Inside each soft handgrip of a walking aid runs a core that carries the user's weight into the handle housing; the yearly need is 4,000, and left and right are to be the same. All positions are measured backward from the handle post's axis: the housing has a 22 mm bore that ends at 82 mm and an M5 cross screw at 60 mm, on the right also one at 12 mm, and the grip's blind bore ends at 186 mm. A 4.2 mm tapping screw fixes the grip from one side at 100 mm, and on the other side a sensor lead with its plug, in the right grip only, needs an 8 mm way into the core at 103 mm. The palm presses down with 500 N at 137 mm, outdoors and with sweaty hands.

The lead must run inside, so the core is a tube. Its outside follows the housing's 22 mm bore, and the wall is the free choice.

If the tube is held only from the cross screw at 60 mm, the palm's load bends it there with 500 × 77 = 38.5 N m. A wall of 1.5 mm gives a section modulus of 464 mm³ and so 83 MPa, about half the yield of 6063-T6. The cross holes of 5.1 mm run sideways, through the neutral axis, and cost almost no strength.

The tube is 182 mm long, from 4 to 186 mm behind the post's axis, so the grip is backed to the end of its bore. The grip's screw bites in a 3.3 mm pilot hole in one wall, and the 8 mm hole for the lead lies opposite. Stock tube is sawn square and drilled in one jig. The left tube gets the lead's hole and the cross hole at 12 mm too, which saves a second part number.

CAD program (CadQuery, mm):

```python
"""Grip tube. X = 0 is the post's axis and X points forward, so distances backward are negative; Y is vertical and Z runs sideways."""

import cadquery as cq

GRIP_TUBE, GRIP_TUBE_SPAN = (22, 1.5), (-186, -4)
GRIP_SCREW = -100
SENSOR_SPAN = (-168, -108)
LEAD_WAY = 8
GRIP_SCREWS = [(-60, 0), (-12, 0)]

LEAD_AT = SENSOR_SPAN[1] + 1 + LEAD_WAY / 2

tube = (
    cq.Workplane("YZ", origin=(GRIP_TUBE_SPAN[0], 0, 0))
    .circle(GRIP_TUBE[0] / 2)
    .circle(GRIP_TUBE[0] / 2 - GRIP_TUBE[1])
    .extrude(GRIP_TUBE_SPAN[1] - GRIP_TUBE_SPAN[0])
)

# The grip screws pass through both walls, the other two holes through one
grip_screws = cq.Workplane("XY").pushPoints(GRIP_SCREWS).circle(5.1 / 2).extrude(GRIP_TUBE[0], both=True)
grip_screw = cq.Workplane("XY").center(GRIP_SCREW, 0).circle(3.3 / 2).extrude(GRIP_TUBE[0])
lead_way = cq.Workplane("XY").center(LEAD_AT, 0).circle(LEAD_WAY / 2).extrude(-GRIP_TUBE[0])

result = tube.cut(grip_screws).cut(grip_screw).cut(lead_way)
```
